- Steering link under a six-wheel rover model. It joins an end axle beam to the middle one, so that turning one moves the other.
- Datum: underside of the two beams, which are level and 3.0 mm thick (2.9 to 3.1 by batch).
- Each beam has a round hole of 4.4 mm; the holes are 30.83 mm apart.
- Room: 3.1 mm above the beams, up to the chassis; 9.9 mm below them, down to the table.
- The end beam turns by 12° each way.
- Push and pull: 2.5 N, from an estimated 25 N mm at the end beam on a lever of 10.2 mm.
- It must not drop out when the model is picked up.
- During building the beams are loose and can be tilted. Afterwards they are held level.
- No glue, no tools, dry rooms; 40,000 a year.

Since the beams can tilt only during building, a rigid hook can do the holding. The link is a bar on edge, 35.8 × 2.7 mm, with an upright pin near each end and a hook that points outwards.

A pin is 2.9 × 3 mm, 4.17 mm across corners, and turns in the 4.4 mm hole with 0.23 mm of play. Its neck is 3.3 mm high, so the thickest beam still moves freely. The hook reaches 1.4 mm beyond the pin and catches the beam by 0.65 mm or more with the pin centred. Behind the hook the pin is cut away at 32°, which lets it through the hole when tilted by 30°.

The hook is 1.3 mm high and ends 1.5 mm above the beam, well under the chassis.

Laser cutting in 3 mm birch plywood gives pin and hook in one profile. The grain runs along the bar.

CAD program (build123d, mm):

```python
"""Lower link. Hangs on two hooks. Once the beams are keyed to the chassis they can't tilt far enough to let go.

Drawn flat, with y up. The origin is the middle of the bar's top edge, which lies just below the beams' underside.
"""

from math import hypot, radians, tan
from build123d import *

T = 3.0  # sanded three-ply, gauged for each batch
GRADE = 0.1  # the sheets of a batch lie within this of T, and the running gear stays free at twice as much
PLAY = 0.2
AXLE_PITCH = 30.2
PIN_X, PIN_Y = 10.9, 4.2
PIN_W = 2.9
LINK_SPAN = hypot(2 * PIN_X, AXLE_PITCH - 2 * PIN_Y)
LINK_H, LINK_END = T - PLAY - GRADE, 2.5
HOOK, HOOK_H, HOOK_HEEL = 1.4, 1.3, 1.4  # a lower link hangs by this hook over each lug
HOOK_TILT = 30
PEG = (4.0, 2.6)


def outline(*points, mode=Mode.ADD):
    """A polygon, whichever way round its corners are listed."""
    area = sum(a[0] * b[1] - b[0] * a[1] for a, b in zip(points, points[1:] + points[:1]))
    return Polygon(*(points if area > 0 else points[::-1]), align=None, mode=mode)


def link(*pin, peg=False):
    """A bar that stands on edge, with a pin at each end. pin: its outline, out along the bar and up from it."""
    with BuildPart() as part:
        with BuildSketch() as shape:
            outline(*[(LINK_SPAN / 2 + out, up) for out, up in pin])
            mirror(about=Plane.YZ)
            Rectangle(LINK_SPAN + 2 * LINK_END, LINK_H, align=(Align.CENTER, Align.MAX))
            if peg:
                with Locations((0, -LINK_H)):
                    Rectangle(*PEG, align=(Align.CENTER, Align.MAX))
                chamfer(shape.vertices().group_by(Axis.Y)[0], 0.4)
        extrude(amount=T)
    return part.part


half, neck = PIN_W / 2, T + PLAY + GRADE
tip = neck + HOOK_H
back = (tip - HOOK_HEEL) * tan(radians(HOOK_TILT + 2)) - half

result = link((half, 0), (half, neck), (half + HOOK, neck), (half + HOOK, tip - 0.4), (half + HOOK - 0.4, tip), (back, tip), (-half, HOOK_HEEL), (-half, 0))
```
